A parcel conveyor stands on ladder-shaped supports, and this part is the crosspiece that keeps their two uprights from swaying. Each upright is a channel whose web has its inner face 464.5 mm from the conveyor's middle, with 94 between its flanges and inside bends of 4; in the tallest support the lowest crosspiece has its top 820 above the floor and the next is 514 higher, and a parcel shoved against the wall may push the frame sideways with 245 N, half on each upright. Signal cables 5.2 thick are tied along some of the crosspieces, the warehouse is dusty, and at 19 in each conveyor 5,700 are needed a year.

Sway bends a crosspiece at its ends, where it meets the uprights, so it needs depth there and a long weld. A channel folded from 3 mm S235 gives both; it is laser-cut, welded between the legs and powder-coated with them.

- **Length:** 929, from web to web.
- **Width:** 86 leaves 4 to each flange of the upright, which just clears the inside bends, so the end sits flat on the web.
- **Depth:** 38. With the feet free to turn, the lowest crosspiece takes 122 N × (820 + 257) = 131 N m at each end. Its section modulus of about 2,270 mm³ then sees 58 MPa.
- **Open side down:** dust does not collect in the channel.
- **Cables:** three 5.5 holes, 300 apart, lie 9 above the edge of one flange. A cable tie goes through the hole and round the edge.

All supports take the same piece, so 5,700 a year need only one cutting file and one bending set-up.

The model, in FreeCAD:

```python
"""Rung."""

import FreeCAD as App
import Part
from FreeCAD import Vector

CLEAR = {4: 4.5, 5: 5.5, 6: 6.6, 8: 9, 10: 11, 12: 13.5, 16: 17.5}
BED_X = 470
WALL_T = 2.5
WALL_X = BED_X + WALL_T
LEG_T = 4
LEG_X = WALL_X - LEG_T
RUNG_W, RUNG_H, RUNG_T = 86, 38, 3
RUNG_TIES_X, TIE_EDGE = (300, 0, -300), 9  # a tie goes through a hole and round the edge


def rounded_bar(width, bottom, top, r, length):
    """A bar along X, centred on X and Y, with its two upper long edges rounded."""
    bar = Part.makeBox(length, width, top - bottom, Vector(-length / 2, -width / 2, bottom))
    edges = [e for e in bar.Edges if abs(e.CenterOfMass.x) < 0.01 and abs(e.CenterOfMass.z - top) < 0.01]
    return bar.makeFillet(r, edges)


def channel(width, height, t, length):
    """A channel along X, its web's outer face on Z = 0 and its flanges hanging down."""
    outer = rounded_bar(width, -height, 0, 2 * t, length)
    inner = rounded_bar(width - 2 * t, -height, -t, t, length)
    return outer.cut(inner)


rung = channel(RUNG_W, RUNG_H, RUNG_T, 2 * (LEG_X - LEG_T))
ties = [
    Part.makeCylinder(CLEAR[5] / 2, RUNG_T, Vector(x, RUNG_W / 2, TIE_EDGE - RUNG_H), Vector(0, -1, 0))
    for x in RUNG_TIES_X
]
rung = rung.cut(ties)

result = rung
Part.show(result)
```
